This gate closes a leash carabiner. Sizes in mm from its hinge rivet, which is 1.96 thick: z up the gate, x toward the spine. It straddles a tongue 3 thick that reaches z 4.4. A nose enters from the outer side: a web 1.8 thick above z 28, and a lug 3.2 thick from 25.8 to 28. The nose's inner face, at x 1.8, stops the closing; below z 30 it slopes outward, to x 0.7 at the lug's top. Under overload the lug pulls the gate upward with 820 N, after 0.3 of free travel. Inside, a pusher 4 wide carries a spring 4.5 across, which needs z 6.1 to 22.2. Outside turns a sleeve, bored 6.7 from z 3.2 to 14.9 and 8.8 above; it may rise 0.3. Its torsion spring, 6.7 inside when wound, fills z 15.9 to 23.9 and hooks in at z 23.5 on the outer side with 0.7 wire. Wet use; 100,000 a year.

Nearly everything here is round about one axis, so I turn the gate from 7075-T6 bar, bore it, mill the fork and nose pocket, and anodise it.

The outside is 6.5 mm, 0.1 mm clear of the sleeve all round. A 4.7 mm bore clears the spring and leaves a wall of at least 0.8 mm. A rib of 7.5 mm at z 15.2 stops the sleeve after its 0.3 mm rise. Above it the neck drops to 6.3 mm, so the torsion spring can wind down without gripping.

The slot for the web is 2.1 mm wide, and its floor is the closed stop. The pocket is 4.8 mm wide: the lug plus a 0.8 mm cutter radius on each side, so the lug meets flat roof. That contact is about 3.2 mm², hence 820 / 3.2 = 256 MPa. The 3.2 mm fork flares at its mouth to find the tongue, and the rivet hole is countersunk where the rivet enters.

The part in FreeCAD (millimetres):

```python
"""Gate."""

import FreeCAD as App
import Part
from FreeCAD import Vector
from math import asin, degrees, radians, sqrt, tan

CORNER_R = 0.8
LEAD_CHAMFER = 0.2
LUG_T = 3.2
LUG_TOP = 28
NOSE_X = 1.8
GATE_D, GATE_FOOT, GATE_TOP, GATE_ROUND, GATE_CHAMFER = 6.5, -2.7, 32.4, 0.6, 0.3
RIB_D, RIB_Z, RIB_H = 7.5, 15.2, 0.6  # keeps the sleeve from rising
NECK_D, NECK_TOP, NECK_RAMP = 6.3, 24, 0.4  # room for the sleeve spring to wind down
FORK_W, FORK_TOP, FORK_R, FLARE_H = 3.2, 5.8, 1.3, 0.6
BORE_D, BORE_TOP, DRILL_POINT = 4.7, 22.2, 140
SLOT_W, SLOT_MOUTH = 2.1, 3.6
POCKET_W, POCKET_FOOT, POCKET_TOP, POCKET_X = LUG_T + 2 * CORNER_R, 25, LUG_TOP + 0.3, 1.2  # its roof is flat over the whole lug
ANCHOR_D, ANCHOR_X = 1, -1.8  # hole for the sleeve spring
RIVET_HOLE, RIVET_MOUTH = 2, 2.6  # countersunk where the rivet enters
TWIST = 100
SLIT_W, SLIT_Z = 1, 15.8
COIL_D = 7.6
COIL_PITCH = 0.75
COIL_TURNS = 9
LEG_R = 0.8
LEG_SHIFT = 0.1
LEAD_OUT, LEAD_IN = (degrees(asin((LEG_R + LEG_SHIFT) / (COIL_D / 2 + r))) for r in (LEG_R, -LEG_R))
COIL_START = TWIST - 180 + LEAD_OUT
COIL_WRAP = 360 * COIL_TURNS + 180 - LEAD_IN - COIL_START
COIL_Z, COIL_H = SLIT_Z + SLIT_W / 2, COIL_PITCH * COIL_WRAP / 360


def rounded_bar(x, length, width, foot, top, radius):
    bar = Part.makeBox(length, width, top - foot, Vector(x, -width / 2, foot))
    return bar.makeFillet(radius, [e for e in bar.Edges if e.BoundBox.XLength > length / 2])


r, point = GATE_D / 2, BORE_D / 2 / tan(radians(DRILL_POINT / 2))
outside = Part.makePolygon([
    Vector(BORE_D / 2, 0, GATE_FOOT),
    Vector(r - GATE_CHAMFER, 0, GATE_FOOT),
    Vector(r, 0, GATE_FOOT + GATE_CHAMFER),
    Vector(r, 0, RIB_Z),
    Vector(RIB_D / 2, 0, RIB_Z),
    Vector(RIB_D / 2, 0, RIB_Z + RIB_H),
    Vector(NECK_D / 2, 0, RIB_Z + RIB_H),
    Vector(NECK_D / 2, 0, NECK_TOP),
    Vector(r, 0, NECK_TOP + NECK_RAMP),
    Vector(r, 0, GATE_TOP - GATE_ROUND),
])
top_round = Part.Arc(
    Vector(r, 0, GATE_TOP - GATE_ROUND),
    Vector(r - GATE_ROUND * (1 - sqrt(0.5)), 0, GATE_TOP - GATE_ROUND * (1 - sqrt(0.5))),
    Vector(r - GATE_ROUND, 0, GATE_TOP),
).toShape()
inside = Part.makePolygon([
    Vector(r - GATE_ROUND, 0, GATE_TOP),
    Vector(0, 0, GATE_TOP),
    Vector(0, 0, BORE_TOP + point),
    Vector(BORE_D / 2, 0, BORE_TOP),
    Vector(BORE_D / 2, 0, GATE_FOOT),
])
profile = Part.Face(Part.Wire(outside.Edges + [top_round] + inside.Edges))
gate = profile.revolve(Vector(0, 0, 0), Vector(0, 0, 1), 360)
gate = gate.rotated(Vector(0, 0, 0), Vector(0, 0, 1), 180)  # the seam goes to the slot side

# fork, flared to find the tongue
fork = rounded_bar(-GATE_D, 2 * GATE_D, FORK_W, -FORK_TOP, FORK_TOP, FORK_R)
flare = Part.Face(Part.makePolygon([
    Vector(-GATE_D, -FORK_W / 2 - LEAD_CHAMFER, GATE_FOOT),
    Vector(-GATE_D, FORK_W / 2 + LEAD_CHAMFER, GATE_FOOT),
    Vector(-GATE_D, FORK_W / 2, GATE_FOOT + FLARE_H),
    Vector(-GATE_D, -FORK_W / 2, GATE_FOOT + FLARE_H),
    Vector(-GATE_D, -FORK_W / 2 - LEAD_CHAMFER, GATE_FOOT),
])).extrude(Vector(2 * GATE_D, 0, 0))
gate = gate.cut(fork).cut(flare)

# slot for the web; its floor is the closed stop
slot = rounded_bar(NOSE_X - GATE_D, GATE_D, SLOT_W, LUG_TOP, 2 * GATE_TOP - LUG_TOP, CORNER_R)
# pocket for the lug
pocket = rounded_bar(POCKET_X - GATE_D, GATE_D, POCKET_W, POCKET_FOOT, POCKET_TOP, CORNER_R)
web = Part.makeBox(
    GATE_D, SLOT_W, GATE_TOP - POCKET_FOOT,
    Vector(POCKET_X - GATE_D, -SLOT_W / 2, POCKET_FOOT),
)
anchor = Part.makeCylinder(ANCHOR_D / 2, GATE_D, Vector(ANCHOR_X, 0, COIL_Z + COIL_H), Vector(-1, 0, 0))
gate = gate.cut(slot).cut(pocket).cut(web).cut(anchor)

# lead-in for the nose
lead_x = SLOT_MOUTH / 2 - sqrt(r**2 - SLOT_MOUTH**2 / 4)
lead_in = Part.Face(Part.makePolygon([
    Vector(lead_x, 0, LUG_TOP - 1),
    Vector(lead_x - GATE_D, GATE_D, LUG_TOP - 1),
    Vector(lead_x - GATE_D, -GATE_D, LUG_TOP - 1),
    Vector(lead_x, 0, LUG_TOP - 1),
])).extrude(Vector(0, 0, GATE_TOP))
gate = gate.cut(lead_in)

rivet = Part.makeCylinder(RIVET_HOLE / 2, 2 * GATE_D, Vector(0, -GATE_D, 0), Vector(0, 1, 0))
countersink = Part.makeCone(0, RIVET_MOUTH, RIVET_MOUTH, Vector(0, r - RIVET_MOUTH / 2, 0), Vector(0, 1, 0))
gate = gate.cut(rivet).cut(countersink)

result = gate.removeSplitter()
Part.show(result)
```
